A 2 mm steel side plate stands upright along the edge of a 140 mm wide plywood slab, its inner face 68 mm from the slab's middle. It carries one of two separate pivots that must share an axis, 127 mm above the slab. Please design the piece that joins plate to slab.

The pivot loads the plate with up to 420 N in its own plane. After service the plate must return to exactly the same place, or the two pivots bind.

Lengthwise, measured from the pivot axis, a housing fills the space up to 63 mm on one side and the plate ends 71 mm out on the other. Beside the plate, a swinging cradle passes 36 mm above the slab. We use 4,000 a year, indoors.

An equal angle from stock, 20 x 20 x 3 mm, already has the shape. It only needs sawing to 120 mm and four holes, fits the 134 mm of room and stays well under the cradle. One leg is welded to the side plate, the other sits on the slab.

420 N at 127 mm tips the plate with 53 N m. With a bolt 12 mm from each end, the far one holds at 108 mm and sees about 490 N, little for an M5. The bolt holes are 6 mm, loose on purpose, because the bolts only clamp.

Position comes from two 5 mm dowels, 64 mm apart, pressed into 4.97 mm seats. Welding pulls the angle out of true, so the seats are reamed afterwards, in a jig that locates on the pivot's seat in the side plate. All four holes lie 12 mm from the angle's back, which leaves room for the bolt heads.

The part in FreeCAD (millimetres):

```python
"""Foot angle.

x runs from the angle's middle, which lies 4 mm from the pivot axis toward the plate's end,
y from the plate's inner face toward the slab's middle, z up from the slab.
"""

import FreeCAD as App
import Part
from FreeCAD import Vector

SETTING_HOLE = 6
ANGLE_LEG = 20
ANGLE_T = 3
ANGLE_L = 120
ANGLE_END = 12
ANGLE_BOLT = 12
DOWEL_PITCH = 64
DOWEL_SEAT = 4.97

corner = Vector(-ANGLE_L / 2, 0, 0)
angle = Part.makeBox(ANGLE_L, ANGLE_LEG, ANGLE_T, corner)
angle = angle.fuse(Part.makeBox(ANGLE_L, ANGLE_T, ANGLE_LEG, corner)).removeSplitter()

holes = []
for s in (-1, 1):
    holes.append(Part.makeCylinder(SETTING_HOLE / 2, ANGLE_T + 2, Vector(s * (ANGLE_L / 2 - ANGLE_END), ANGLE_BOLT, -1)))
for s in (-1, 1):
    # reamed after welding, in a jig that locates on the pivot's seat in the side plate
    holes.append(Part.makeCylinder(DOWEL_SEAT / 2, ANGLE_T + 2, Vector(s * DOWEL_PITCH / 2, ANGLE_BOLT, -1)))
angle = angle.cut(holes)

result = angle
Part.show(result)
```
